Design the arm that takes the upper end of a rear damper on a patrol robot; there is one each side, 100 a year. It stands out sideways from the outer face of a steel frame rail, a box tube 40 mm high with 2 mm walls and corners rounded to 3 mm, and a cross member 30 mm wide meets the rail's inner face at the same place. Two steel lugs, each 4 mm thick with 35 mm between them, hang from its underside, centred 65 mm out from the rail. With the suspension bottoming at 3 g the damper pushes up with about 1,050 N. Spray from the wheel reaches it.

The arm is a short cantilever: 1,050 N at 65 mm gives 68 N m at the rail.

A piece of S235 box tube, 30 × 40 × 2 mm, has about 2,800 mm³ of section modulus in that direction, so it sees 24 MPa. Its height equals the rail's, so its top and bottom walls line up with the rail's own. The weld runs round the full section; along those two walls it fills the groove that the rail's rounded corners leave. Its 30 mm width lines up with the cross member behind the rail, so the moment passes on into that member and doesn't bend the rail's thin wall alone.

It is sawn square at 115 mm and has no holes, since the lugs are welded to its flat underside. The outer lug ends 86.5 mm from the rail; the last 28.5 mm of tube carry no load.

They do hold a push-in plastic end plug for 30 × 40 × 2 mm tube. With an open end, spray from the wheel gets into the tube, where the frame's powder coat hardly reaches, and rusts it from within. The plug goes in after coating, since the oven would melt it, with a bead of sealant under its head so that no water creeps past and stays inside.

CAD program (build123d, mm):

```python
"""Damper beam."""

import math
from build123d import *

WHEELBASE = 1245
TYRE_D = 457
AXLE_Z = TYRE_D / 2
SIDES = (-1, 1)  # left, right
CLEAR = {3: 3.4, 4: 4.5, 5: 5.5, 6: 6.6, 8: 9, 10: 11, 12: 13.5, 16: 17.5}  # clearance holes, ISO 273
SKIN = 3  # wall of the formed covers, in ABS where a boatyard would laminate
SIDE_Y = 425
SADDLE_X = (-95, 1340)
STRIP_T = 1.5
BUMPER_X = 1496
TUBE = (30, 40, 2)  # width, height, wall
TUBE_R = 1.5  # outer corners, in walls
RAIL_Y, LOW_Z, TOP_Z = 105, 332, 540  # centres of the rails
INNER_Y, OUTER_Y = RAIL_Y - TUBE[0] / 2, RAIL_Y + TUBE[0] / 2
BELLY_Z, FLOOR_Z, CEILING_Z, FRAME_Z = (z + side * TUBE[1] / 2 for z in (LOW_Z, TOP_Z) for side in SIDES)
FRAME_X, LOW_END_X, TAIL_PLATE_T = -213, 910, 2
TAIL_X = BUMPER_X - TAIL_PLATE_T
POST_X = (-188, 250, 790)
OUTRIGGER_X = (292, 915)
CARRIER_T = 4
RIVET_HOLE = 9
CARRIER_Y = SIDE_Y - SKIN - STRIP_T - CARRIER_T
BUFFER_X = (420, 780)
PAYLOAD_Y, PAYLOAD_X, PAYLOAD_END = (262, 362), (420, 570, 720), 10  # two rails under the hatch, their M6 nuts, and how far they pass the outriggers
PIVOT_BAR = 25
LEG = (20, 20, 2)
LEG_ANGLE = 14
LEG_END = 140
TRAIL_X = POST_X[2]
TRAIL_NOSE_X, TRAIL_NOSE, TRAIL_ARM, TRAIL_ARM_Y = TRAIL_X + 36, (30, 70, 40), (20, 40, 2), (22, 200)
TRAIL_END_X = WHEELBASE - 112
TRAIL_RUN = (TRAIL_END_X - TRAIL_NOSE_X - TRAIL_NOSE[0], TRAIL_ARM_Y[1] - TRAIL_ARM_Y[0])
TRAIL_ANGLE = math.degrees(math.atan2(TRAIL_RUN[1], TRAIL_RUN[0]))
PANHARD_Z = AXLE_Z - 22
LINK_X = WHEELBASE + 60
BAR_ARM = 150
BAR_BOLT_X = 18
BAR_X = LINK_X - BAR_ARM
X, Y, Z = Vector(1, 0, 0), Vector(0, 1, 0), Vector(0, 0, 1)


def drilled(mouth, way, d, depth, **more):
    """A hole; more: ream=True, flat=True (a counterbore), milled=True, sink=the countersink's diameter."""
    return {"at": Vector(mouth), "along": Vector(way), "d": d, "depth": depth, **more}


def cutters(holes):
    """What these holes take away. A tap drill goes two pitches further than its thread."""
    solids = []
    for hole in holes:
        plane, r = Plane(hole["at"], z_dir=hole["along"]), hole["d"] / 2
        solids.append(Solid.make_cylinder(r, hole["depth"], plane))
        if "pitch" in hole:
            solids.append(Solid.make_cylinder(r - hole["pitch"] / 2, hole["depth"] + 2 * hole["pitch"], plane))
        if "sink" in hole:
            solids.append(Solid.make_cone(hole["sink"] / 2, 0, hole["sink"] / 2, plane))
    return solids


def tube(section, length, mitre=0, holes=()):
    """Box tube from x = 0, both ends cut at the same slant."""
    w, h, wall = section
    with BuildPart() as piece:
        with BuildSketch(Plane.YZ.offset(-w)):
            RectangleRounded(w, h, TUBE_R * wall)
            RectangleRounded(w - 2 * wall, h - 2 * wall, (TUBE_R - 1) * wall, mode=Mode.SUBTRACT)
        extrude(amount=length + 2 * w)
        split(bisect_by=Plane((0, 0, 0), z_dir=X.rotate(Axis.Z, -mitre)))
        split(bisect_by=Plane((length, 0, 0), z_dir=-X.rotate(Axis.Z, -mitre)))
        if holes:
            add(cutters(holes), mode=Mode.SUBTRACT)
    return piece.part


UPPER_RAIL_HOLES = [drilled((SADDLE_X[1] - FRAME_X, TUBE[0] / 2, 0), -Y, RIVET_HOLE, TUBE[0] + 4), *(drilled((x - FRAME_X, 0, TUBE[1] / 2), -Z, RIVET_HOLE, 8) for x in BUFFER_X),
                    *(drilled((BAR_X + end * BAR_BOLT_X - FRAME_X, 0, -TUBE[1] / 2), Z, RIVET_HOLE, 8) for end in SIDES)]
POST_H = CEILING_Z - FLOOR_Z
PAYLOAD_RAIL_X = OUTRIGGER_X[0] - PAYLOAD_END
PAYLOAD_RAIL_HOLES = [drilled((x - PAYLOAD_RAIL_X, 0, LEG[1] / 2), -Z, d, depth) for places, d, depth in ((OUTRIGGER_X, CLEAR[6], LEG[1] + 3), (PAYLOAD_X, RIVET_HOLE, 8)) for x in places]
CUTS = {
    "upper rail": (TUBE, TAIL_X - FRAME_X, 0, UPPER_RAIL_HOLES),
    "lower rail": (TUBE, LOW_END_X - FRAME_X),
    "post": (TUBE, POST_H),
    "brace": ((TUBE[1], TUBE[0], TUBE[2]), POST_H * math.sqrt(2), -45),
    "cross tube": (TUBE, 2 * INNER_Y),
    "outrigger": (TUBE, CARRIER_Y - OUTER_Y, 0, [drilled((y - OUTER_Y, 0, TUBE[1] / 2), -Z, RIVET_HOLE, 8) for y in PAYLOAD_Y]),
    "payload rail": (LEG, OUTRIGGER_X[1] + PAYLOAD_END - PAYLOAD_RAIL_X, 0, PAYLOAD_RAIL_HOLES),
    "damper beam": (TUBE, TRAIL_ARM_Y[1] + 35 - OUTER_Y),
    "carrier stay": (LEG, CARRIER_Y - OUTER_Y),
    "panhard hanger": ((*TUBE[:2], 3), CEILING_Z - PANHARD_Z - 20),
    "wishbone leg": (LEG, (LEG_END - PIVOT_BAR / 2) / math.cos(math.radians(LEG_ANGLE)), LEG_ANGLE),
    "trailing arm": (TRAIL_ARM, math.hypot(*TRAIL_RUN), TRAIL_ANGLE),
}

result = tube(*CUTS['damper beam'])  # a plastic plug closes the outer end, x = 115, after coating
```
